Frame and cooler of a cabinet drive, 48 x 160 x 173 mm, 20,000 a year. Positions: mm behind the front / above the underside; depths are left of the right wall.

- Power board, face 40 deep: M3 at 24/7.5, 24/58, 24/130, 162/26, 162/147, 107/146.
- Control board, face 26 deep: M3 at 24/58, 24/130, 58.5/130.
- Power module 44 x 22 at 129.5/72, screws 40 apart, and rectifier at 117.5/42.5, both bearing 29 deep. Together they lose 30 W; stay under 90 °C in 40 °C air.
- 40 mm fan, lying flat at 139.5, 23 deep, its top at 16, blowing up.
- Braking resistor at 157.5/113, screws 53 apart upright, facing away from the boards. It adds up to 40 W. Its plug, 10 x 12 mm at 139.6/104, stands on the power board and reaches through to the resistor's side.
- Thermistor in an M3 ring lug at 131.5/72, 14 deep, on the fins' side of the module. It stops the drive at 90 °C.
- Plastic shell, slid on from the front: snap windows at 171/31.5 and 171/128.5 in both walls, one M3 from below at 62.5, 31.5 deep. Behind 101.5 and above 148 it is cut away from the right wall to 27.8 deep; its top and floor end at 169.
- Cabinet: two M5 screws through the back, 156.5 apart in height: the upper at 155.5, 6 deep, the lower 1 mm below the underside, 8 deep.
- Two M4 earth screws, apart from live parts.

One part has to cool, carry the boards and hang in the cabinet. An A380 die casting does all three without joints in the heat's path.

- Seven fins stand on a 3 mm base at 8 mm pitch. They are 21 mm high, 2.6 mm thick at the root, and lean 1.5° a side to leave the die. They run upright, along the fan's air, and are cut away for the resistor.
- With the fan, the heat sink sheds 0.9 W/K. The 30 W of module and rectifier warm it by 33 K, to 73 °C. With the braking resistor at its full 40 W it is 70 W, 78 K and 118 °C: 28 °C too hot, and the thermistor stops the drive. It reaches 90 °C at 0.9 x 50 - 30 = 15 W of braking. So the designer of the drive's firmware is asked to set the braking alarm to a mean of 10 W, not 40 W: with the 30 W of module and rectifier that is 44 K and 84 °C. A machine that brakes more needs an outside resistor in this one's place, with the alarm set to its rating.
- The seats for module and rectifier are cast with 0.5 mm of stock and milled flat, since paste fills only a thin gap. They end inside the edges where live leads come out.
- A T-section frame reaches forward and carries the boards on posts. Two control board posts share through-threads with power board posts.
- The back plate is 3.5 to 3.9 mm thick, with a hole at the top for the upper screw, a 4 mm hole 7 mm under it that neither screw uses, and an open slot below, so the drive can be set on its lower screw first.
- A hood parts the earth screws from live parts.

The model, in CadQuery:

```python
"""Heat sink chassis. x = 0 is the drive's right wall, and depths run toward -x; y = 0 is its front, z = 0 its underside."""

import math
import cadquery as cq

STOCK = 0.5  # on the machined faces of castings
DRIVE_W, DRIVE_H, DRIVE_D, RUNNER_H = 48, 160, 173, 3
SHELL_WALL = 1.8
CORE_MEET_Y = 57
SHELL_FILLET = 1.3
NOTCH_Z = 148
EARTH_WINDOW = (-24.5, 86.5, 114.5)
SHELL_SCREW_AT, GUIDE_Y, GUIDE_Z, GUIDE_PLAY = (-31.5, 62.5), (64, 68), 153.6, 0.1  # a screw through the floor and a rib under the top hold the shell on the chassis
SNAP_Z = (31.5, 128.5)
SNAP_WINDOW = 9
SNAP_Y = 171.3
BARB = 0.6
BASE_X, BASE_T, WALL_Y, WALL_T, BACK_T, BACK_X = -27.5, 3, 102, 4.8, 3.5, (-46, -2)
FIN_Y, FIN_PITCH, FINS, FIN_ROOT, FIN_TIP_X, FIN_STEP_X, FIN_DRAFT = 115.5, 8, 7, 2.6, -3.5, -12, 1.5
BASE_DRAFT, PAD_DRAFT = 1, 3  # base, front wall and fin ends lean in from the parting at BASE_X
FAN_AT = (-23, 139.5, 16)
FAN_PITCH = 32
FIN_LOW_Z = 22
FAN_BAY = (118, 165)
HEAT_SENSOR_AT = (-14, 131.5, 72)
MOUNT_HOLES, MOUNT_SLOT = ((-6, 155.5, 5.6), (-5, 148.5, 4)), (-8, -1, 5.6)
FRAME_Y, FRAME_Z, FRAME_W, FRAME_T = (24, 66), (6, 130, 154), 6, 3
POWER_X = -40
CONTROL_X = -26
PAD_X = -29
POWER_SCREWS = ((FRAME_Y[0], 7.5), (FRAME_Y[0], 58), (FRAME_Y[0], FRAME_Z[1]), (162, 26), (162, 147), (107, 146))
CONTROL_SCREWS = (*POWER_SCREWS[1:3], (58.5, FRAME_Z[1]))
MODULE_AT, MODULE_SIZE, MODULE_PITCH = (129.5, 72), (44.4, 22, 5.4), 40  # SDIP-25L
RECTIFIER_AT = (117.5, 42.5)
RECTIFIER_SIZE = (18.5, 22, 3.5)
PAD_SETBACK = 2.5
RESISTOR_AT = (157.5, 113)
RESISTOR_PITCH = 53
RESISTOR_BAY = (80, 145)
PLUG_WINDOW = (133.3, 147.5, 95, 113)
EARTH_AT, EARTH_TILT, EARTH_LUG, EARTH_SCREWS_X = (110.5, 9), 35, (13, 5), (-19, -8.5)  # the lug looks forward and down from under a hood; its height and thickness


def slope(degrees):
    return math.tan(math.radians(degrees))


def side(x):
    """The place of a plane across x, drawn in (y, z)."""
    return cq.Location(cq.Plane.named("YZ", (x, 0, 0)))


def front(y):
    """A plane across y, drawn in (x, z); it looks toward -y."""
    return cq.Workplane("XZ", origin=(0, y, 0))


def span(a0, a1, b0, b1):
    return cq.Face.makeFromWires(cq.Wire.makePolygon([(a0, b0, 0), (a1, b0, 0), (a1, b1, 0), (a0, b1, 0)], close=True))


def tapped(d, drill, thread, depth):
    """A blind tapped hole that runs from z = 0 toward -z and ends in the drill's point."""
    points = [(0, 0), (d / 2, 0), (d / 2, -thread), (drill / 2, -thread), (drill / 2, -depth), (0, -depth - drill / 2 * slope(20))]
    return cq.Workplane("XZ").polyline(points).close().revolve(360, (0, 0), (0, 1)).val()


BASE_TOP_X = BASE_X + BASE_T
BACK_Y = DRIVE_D - BACK_T
MODULE_SCREWS = [(MODULE_AT[0] + s * MODULE_PITCH / 2, MODULE_AT[1]) for s in (-1, 1)]
RESISTOR_SCREWS = [(RESISTOR_AT[0], RESISTOR_AT[1] + s * RESISTOR_PITCH / 2) for s in (-1, 1)]
MODULE_PAD_W = MODULE_SIZE[1] - 2 * PAD_SETBACK
PADS = [(MODULE_AT[0] - 24, MODULE_AT[0] + 24, MODULE_AT[1] - MODULE_PAD_W / 2, MODULE_AT[1] + MODULE_PAD_W / 2),
        (RECTIFIER_AT[0] + 5.5 - RECTIFIER_SIZE[0] + PAD_SETBACK, RECTIFIER_AT[0] + 6, RECTIFIER_AT[1] - 11, RECTIFIER_AT[1] + 11)]
BASE_LOW_Z = 3
FAN_SEAT = cq.Location(FAN_AT) * cq.Location((0, 0, 0), (0, 1, 0), 179)  # on the draft of its two posts; z points down
FAN_SCREWS = [FAN_SEAT * cq.Location((-FAN_PITCH / 2, s * FAN_PITCH / 2, 0)) for s in (-1, 1)]
SHELL_BOSS_Z = 2.8


def wedge(x0, x1, y0, y1, z0, z1, drafts):
    """A wall that stands on x0 and leans in toward x1 by the drafts of its front, back, bottom and top."""
    a, b, c, d = (abs(x1 - x0) * slope(angle) for angle in drafts)
    foot = span(y0, y1, z0, z1).outerWire().moved(side(x0))
    tip = span(y0 + a, y1 - b, z0 + c, z1 - d).outerWire().moved(side(x1))
    return cq.Solid.makeLoft([foot, tip], True)


def drafted(outline, x0, x1, angle):
    """An outline in (y, z) that stands on x0 and leans in all round toward x1."""
    foot = outline.outerWire()
    tip = foot.offset2D(-abs(x1 - x0) * slope(angle), "intersection")[0]
    return cq.Solid.makeLoft([foot.moved(side(x0)), tip.moved(side(x1))], True)


def post(place, radius, x0, x1, angle):
    """A round post at (y, z) that stands on x0 and narrows toward x1."""
    height = abs(x1 - x0)
    return cq.Solid.makeCone(radius, radius - height * slope(angle), height, cq.Vector(x0, *place), cq.Vector(math.copysign(1, x1 - x0), 0, 0))


def fin_outline():
    """A fin from the front: cut back at the top to let a driver reach the mounting screws."""
    lean = lambda x: (x - BASE_X) * slope(BASE_DRAFT)
    return (
        front(WALL_Y)
        .polyline([(BASE_X, FIN_LOW_Z), (FIN_TIP_X, FIN_LOW_Z + lean(FIN_TIP_X)), (FIN_TIP_X, NOTCH_Z - 1),
                   (FIN_STEP_X, NOTCH_Z), (FIN_STEP_X, DRIVE_H - lean(FIN_STEP_X)), (BASE_X, DRIVE_H)])
        .close()
        .extrude(WALL_Y - DRIVE_D)
        .edges("|Y")
        .filter(lambda e: abs(e.Center().x - FIN_STEP_X) < 0.01)
        .fillet(4)
    )


def wall_outline(pocket):
    """The heat sink's front wall. Its foot is a hood, which parts the pocket of the earth screws from the live parts."""
    high, thick = EARTH_LUG
    place = cq.Location((*EARTH_AT, 0), (0, 0, 1), EARTH_TILT)
    wall = span(WALL_Y, WALL_Y + WALL_T, EARTH_AT[1], DRIVE_H)
    wall = wall.fuse(span(-40, thick, -high / 2, high / 2 + 2.5).moved(place))
    if pocket:
        wall = wall.cut(span(-40, 0, -high, high / 2).moved(place))
    wall = wall.intersect(span(EARTH_WINDOW[1] - 1.5, DRIVE_D, BASE_LOW_Z, DRIVE_H))
    return wall.clean().Faces()[0]


def frame_outline(width):
    (near, far), (low, middle, high), half = FRAME_Y, FRAME_Z, width / 2
    path = ((EARTH_AT[0], low), (near, low), (near, middle), (far, middle), (far, high), (WALL_Y + 8, high))
    bars = [span(min(y0, y1) - half, max(y0, y1) + half, min(z0, z1) - half, max(z0, z1) + half)
            for (y0, z0), (y1, z1) in zip(path, path[1:])]
    return bars[0].fuse(*bars[1:]).clean().Faces()[0]


def chassis_casting():
    post_x, post_y, post_z = HEAT_SENSOR_AT
    blades = []
    for k in range(FINS):
        y = FIN_Y + k * FIN_PITCH
        blades.append(wedge(BASE_TOP_X, FIN_TIP_X, y - FIN_ROOT / 2, y + FIN_ROOT / 2, 0, DRIVE_H + 1, (FIN_DRAFT, FIN_DRAFT, 0, 0)))
    fins = fin_outline().intersect(cq.Compound.makeCompound(blades))
    for floor, y0, y1, z0, z1 in ((BASE_TOP_X, RESISTOR_AT[0] - 12, DRIVE_D, *RESISTOR_BAY), (BASE_TOP_X, *PLUG_WINDOW[:2], RESISTOR_BAY[0], PLUG_WINDOW[3] + 3), (post_x - 2, post_y - 3, post_y + 3, post_z - 19, post_z + 6)):
        fins = fins.cut(wedge(0, floor, y0, y1, z0 - 1, z1 + 1, (0, 0, 2, 2)))

    base = span(WALL_Y, DRIVE_D, FIN_LOW_Z, DRIVE_H).fuse(
        span(FAN_BAY[1], DRIVE_D, BASE_LOW_Z, FIN_LOW_Z),
        span(WALL_Y, FAN_BAY[0] - 5, EARTH_AT[1], FIN_LOW_Z),
        wall_outline(pocket=False),
    ).clean().Faces()[0]
    casting = cq.Workplane(obj=drafted(base, BASE_X, BASE_TOP_X, BASE_DRAFT))
    casting = casting.union(fins)
    casting = casting.union(drafted(wall_outline(pocket=True), BASE_X, -3, BASE_DRAFT))
    # the ear that shows in the shell's notch
    casting = casting.union(wedge(BASE_X, -0.2, WALL_Y, WALL_Y + WALL_T, NOTCH_Z - 0.15, DRIVE_H, (BASE_DRAFT,) * 4))
    casting = casting.union(wedge(BASE_X, BACK_X[1], BACK_Y - 0.4, DRIVE_D, -RUNNER_H, DRIVE_H, (1, 0, 1, BASE_DRAFT)))
    casting = casting.union(wedge(BASE_X, BACK_X[0], BACK_Y - 0.4, DRIVE_D, -RUNNER_H, DRIVE_H, (1, 0, 1, 1)))
    for s in (-1, 1):  # the fan's posts
        y, z = FAN_AT[1] + s * FAN_PITCH / 2, FAN_AT[2] + (BASE_X - FAN_AT[0]) * slope(1)
        casting = casting.union(wedge(BASE_X, FIN_TIP_X, y - 3.4, y + 3.4, z, z + 11, (1, 1, 1, 1)))
    for x, way in zip(BACK_X, (-1, 1)):  # barbs for the shell's tabs
        for z in SNAP_Z:
            casting = casting.union(
                cq.Workplane("XY", origin=(0, 0, z))
                .polyline([(x, BACK_Y + 0.1), (x + way * (BARB + 0.2), SNAP_Y - 0.5), (x + way * (BARB + 0.2), SNAP_Y), (x, SNAP_Y)])
                .close()
                .extrude(SNAP_WINDOW / 2 - 0.5, both=True)
            )
    for width, depth in ((FRAME_W, FRAME_T), (2.8, 7)):  # a frame of T section carries the boards
        casting = casting.union(drafted(frame_outline(width), BASE_X, BASE_X - depth, 2))
    inside = shell_wall(GUIDE_Y[0]) + GUIDE_PLAY
    for x in (-inside, inside - DRIVE_W):  # the rib that guides the shell by both walls and its top
        rib = wedge(BASE_X, x, *GUIDE_Y, GUIDE_Z, DRIVE_H - inside, (1, 1, 1, 1))
        tip = max(rib.Edges(), key=lambda edge: abs(edge.Center().x - BASE_X) + edge.Center().z)
        casting = casting.union(cq.Workplane(obj=rib.chamfer(SHELL_FILLET, None, [tip])))  # clears the shell's fillet
    casting = casting.union(wedge(BASE_X, SHELL_SCREW_AT[0] - 4, SHELL_SCREW_AT[1] - 3.5, SHELL_SCREW_AT[1] + 3.5, SHELL_BOSS_Z, FRAME_Z[0] + FRAME_W / 2, (2, 2, 1, 2)))
    for place in POWER_SCREWS:
        casting = casting.union(post(place, 3.4, BASE_X, POWER_X, 2))
    for place in (CONTROL_SCREWS[2], *RESISTOR_SCREWS):
        casting = casting.union(post(place, 3.3, BASE_X, BASE_X - FRAME_T - 1, 3))
    for place in CONTROL_SCREWS:
        casting = casting.union(post(place, 2.95, BASE_X, CONTROL_X, 3))
    for places, x in (([*MODULE_SCREWS, RECTIFIER_AT], BASE_TOP_X + 6), ([(post_y, post_z)], post_x)):
        for place in places:
            casting = casting.union(post(place, 3.5, BASE_TOP_X, x, 2))
    for pad in PADS:
        casting = casting.union(wedge(BASE_X, PAD_X - STOCK, *pad, (PAD_DRAFT,) * 4))
    casting = casting.cut(wedge(BASE_TOP_X, BASE_X, *PLUG_WINDOW, (2, 2, 2, 2)))
    for x, z, d in MOUNT_HOLES:
        casting = casting.cut(front(DRIVE_D).moveTo(x, z).circle(d / 2).extrude(BACK_T + 0.6))
    return casting.cut(
        front(DRIVE_D)
        .center(MOUNT_SLOT[0], MOUNT_SLOT[1] - 6)
        .slot2D(12 + MOUNT_SLOT[2], MOUNT_SLOT[2], 90)
        .extrude(BACK_T + 0.6)
    )


def earth_seat(x):
    """Where an earth screw bears on the drafted face of the lug; z points away from the lug."""
    return (
        cq.Location((BASE_X, *EARTH_AT), (1, 0, 0), 90 + EARTH_TILT)
        * cq.Location((0, 0, 0), (0, 1, 0), BASE_DRAFT)
        * cq.Location((x - BASE_X, 0, 0))
    )


def shell_wall(y):
    return SHELL_WALL + (DRIVE_D - CORE_MEET_Y - abs(y - CORE_MEET_Y)) * slope(0.5)


chassis = chassis_casting()
for pad in PADS:
    chassis = chassis.cut(cq.Solid.makeBox(1, pad[1] - pad[0] + 0.2, pad[3] - pad[2] + 0.2, cq.Vector(PAD_X - 1, pad[0] - 0.1, pad[2] - 0.1)))
chassis = chassis.cut(
    cq.Workplane("YZ", origin=(POWER_X, 0, 0))
    .pushPoints([*CONTROL_SCREWS, *RESISTOR_SCREWS])
    .circle(3 / 2)
    .extrude(BASE_TOP_X - POWER_X)
)
blind = [(POWER_X, *p) for p in POWER_SCREWS if p not in CONTROL_SCREWS] + [(PAD_X, *p) for p in (*MODULE_SCREWS, RECTIFIER_AT)]
for p in blind:
    chassis = chassis.cut(cq.Workplane(obj=tapped(3, 2.5, 6, 7.5).moved(cq.Location(p, (0, 1, 0), -90))))
for x in EARTH_SCREWS_X:
    screw = cq.Workplane("XY").circle(4 / 2).extrude(EARTH_LUG[1] + 1, both=True)
    chassis = chassis.cut(cq.Workplane(obj=screw.val().moved(earth_seat(x))))
for place in (*FAN_SCREWS, cq.Location(HEAT_SENSOR_AT, (0, 1, 0), 90)):
    chassis = chassis.cut(cq.Workplane(obj=tapped(3, 2.5, 7, 8.5).moved(place)))
chassis = chassis.cut(cq.Workplane("XY").moveTo(*SHELL_SCREW_AT).circle(3 / 2).extrude(10))

result = chassis
```
